A servo reads its output angle with a sensor on a circuit board below the output gear. Something must hold a magnet in front of that sensor and turn with the gear, in 3,000 servos a year.

- Magnet: a disc 4 mm across and 2 mm thick, magnetised across its diameter.
- Gear: steel, with a socket 3 mm across and 3 mm deep in its lower end, which lies 10.9 mm above the board.
- The magnet's lower face must run 1.5 to 2.5 mm above the board, centred on the gear's axis.
- Steel close to the magnet shorts its field.
- Gear and holder are lowered together through a bearing with a 6 mm bore.
- There is no load beyond its own weight and the knocks of a racing car.

The magnet has to sit far from the steel gear and near the board, so the holder is a long spacer that does not disturb the field. Aluminium 6061-T6 does that and turns easily.

The body is 8.9 mm long. From the gear's end, 10.9 mm up, that puts the magnet's face 2 mm above the board and leaves 6.9 mm of aluminium between magnet and gear. It is 5.5 mm across, so it passes the 6 mm bearing with 0.25 mm all round.

A pocket 4.1 mm across and 2 mm deep takes the magnet flush, with room for glue and a 0.7 mm wall. Stem, body and pocket are cut in one chucking, the stem from behind before parting off, so the magnet runs true to the stem, which centres it in the gear.

The stem is 2.95 mm across for a glued fit in the 3 mm socket. At 2.7 mm long it stops short of the socket's floor, so the shoulder sets the height.

The model, in CadQuery:

```python
"""Magnet holder. Carries the sensor magnet clear of the steel gear, which would short its field.

z = 0 is the holder's lower face, flush with the magnet's and 2 mm above the board; the stem points up into the gear.
"""

import cadquery as cq

LEAD_IN, EDGE = 0.3, 0.15
SOCKET_D = 3
GLUE_GAP = 0.05
HOLDER_D = 5.5
HOLDER_L = 8.9
HOLDER_STEM = 2.7
MAGNET_H = 2
MAGNET_POCKET_D = 4.1

stem = SOCKET_D - GLUE_GAP

result = (
    cq.Workplane("XY")
    .circle(HOLDER_D / 2)
    .extrude(HOLDER_L)
    .faces(">Z")
    .workplane()
    .circle(stem / 2)
    .extrude(HOLDER_STEM)
    .faces(">Z")
    .edges()
    .chamfer(LEAD_IN)
    .faces("<Z")
    .workplane()
    .hole(MAGNET_POCKET_D, MAGNET_H)
    .faces("<Z")
    .edges(cq.selectors.RadiusNthSelector(0))
    .chamfer(EDGE)
)
```
